A transformer station stands on a concrete pad on a welded base. This part is the visible sill at each short end. Positions count from the middle of its outer face, at pad level.

- The outer face is 2,000 mm long. At both corners it meets a long sill member, 140 mm high and 60 mm deep, cut at 45°.
- At 140 mm height it carries wall panels and 60 × 60 mm corner posts, flush outside.
- The 3 mm floor has its underside at 134 mm and ends 60 mm inside the outer face.
- Two lifting eyes, 16 mm thick, are welded on 497 mm either side, from 34 to 134 mm height. Each may pull up with 20.6 kN, 95 mm outside the face.
- A floor member must bear directly behind each eye. At pad level, 12 mm anchor lugs stand 720 mm either side.
- Outdoors and damp; 600 a year.

The sill must carry posts and floor, and pass the pull of the lifting eyes inward. An S235 channel, 140 × 60 × 6 mm, does this with two saw cuts, so 600 a year need no tooling. It is painted after welding.

The web faces outward. It gives a smooth sill and a flat face for the eyes. The open side lets the floor members run in between the flanges and weld to the web right behind each eye. There, 20.6 kN × 95 mm makes 1.96 kN·m, which passes straight through the web into the floor member. In a closed box, the inner wall would keep that member away from the outer one.

With the long sill's flange, the 60 mm top flange carries a post's full foot, and the floor plate butts against its inner edge.

Both ends are mitred at 45°, so web and flanges meet those of the long members, and no open end shows.

The part in FreeCAD (millimetres):

```python
"""End channel. The origin is the middle of the outer face at half its height, 70 mm above the pad; y points inward."""

import FreeCAD as App
import Part
from FreeCAD import Vector

SIDES = (-1, 1)
THROUGH = (-4000, 4000)
DEPTH = 2000
BASE_H, BASE_FLANGE, BASE_WALL = 140, 60, 6  # the channel whose web is the sill


def outline(*points):
    """A face through points."""
    return Part.Face(Part.makePolygon([*points, points[0]]))


def channel(web, flange, wall):
    """Back on y = 0, flanges toward +y."""
    h = web / 2
    return outline(
        Vector(0, 0, -h),
        Vector(0, flange, -h),
        Vector(0, flange, wall - h),
        Vector(0, wall, wall - h),
        Vector(0, wall, h - wall),
        Vector(0, flange, h - wall),
        Vector(0, flange, h),
        Vector(0, 0, h),
    )


def mitre(shape, length, outer=0):
    """Cuts both ends of a member along x at 45 degrees; its outer face lies on y = outer."""
    low, high = THROUGH
    for s in SIDES:
        corner = outline(
            Vector(s * length / 2, outer, low),
            Vector(s * length / 2, outer + 100, low),
            Vector(s * (length / 2 - 100), outer + 100, low),
        )
        shape = shape.cut(corner.extrude(Vector(0, 0, high - low)))
    return shape


profile = channel(BASE_H, BASE_FLANGE, BASE_WALL).translated(Vector(-DEPTH / 2, 0, 0))
member = mitre(profile.extrude(Vector(DEPTH, 0, 0)), DEPTH)

result = member.removeSplitter()
Part.show(result)
```
